Between a resistor element at up to 800 V and its earthed aluminium channel there must be a sure electrical barrier that still lets 400 W of heat through, most of it over the 171 mm that is wound. The channel's bore is 24 x 23 mm with 1 mm corner radii, and the barrier has 214 mm of length between the two end seals. Inside it slide two centring plates that measure 20.7 x 20.7 mm across their corners; wet cement is then poured in, and presses outward before it sets. The bore wall reaches 220 °C and the inner face runs hotter. The whole must stand 2,000 V DC for a minute. Yearly need: 20,000.

The heat rules out polymer film, and a ceramic tube this thin and long would break. Flexible mica sheet bears both heat and voltage, and can be cut on a cheap steel-rule die and folded warm round a mandrel.

- **Thickness:** 0.5 mm. Round the wrap, 70 mm is single sheet and 19 mm, at the lap, is double and passes half as much heat, so the girth counts as 79.5 mm. At 0.2 W/mK, 400 W through 79.5 x 171 mm costs about 74 K; 1 mm would cost twice that.
- **Seam:** the wrap has five sides. The first and last overlap by 18.9 mm, so there is no open slit to the wall. The lap can slip, and the wet cement pushes the wrap out against the bore.
- **Fit:** 23.9 x 22.9 mm outside, 0.1 mm under the bore, with 2 mm corners that clear the bore's 1 mm radii. Inside, 22.35 x 21.9 mm remains, which passes the plates with 1.2 mm to spare in height.
- **Length:** the full 214 mm, from seal to seal.

CAD program (build123d, mm):

```python
"""Mica liner. A wrap of five sides, of which the first and the last lap."""

from build123d import *

WIDTH = 36
HEIGHT = 27
WALL = 2
FIN_HEIGHT = 4
TUBE_W = WIDTH - 2 * FIN_HEIGHT
BORE_W, BORE_H = TUBE_W - 2 * WALL, HEIGHT - 2 * WALL
LINER_T, LINER_L, LINER_R = 0.5, 214, 2
LINER_PLAY, LAP_GAP = 0.1, 0.05  # the lap slips as the wet filler presses the wrap out to the bore
LINER_W, LINER_H = BORE_W - LINER_PLAY, BORE_H - LINER_PLAY
LAP_T = LINER_T + LAP_GAP

x, y = (LINER_W - LINER_T) / 2, (LINER_H - LINER_T) / 2
edge = LINER_H / 2 - LINER_R
with BuildPart() as liner:
    with BuildSketch():
        with BuildLine():
            FilletPolyline((-x, edge), (-x, -y), (x, -y), (x, y), (LAP_T - x, y), (LAP_T - x, -edge), radius=LINER_R - LINER_T / 2)
        trace(line_width=LINER_T)
    extrude(amount=LINER_L)

result = liner.part
```
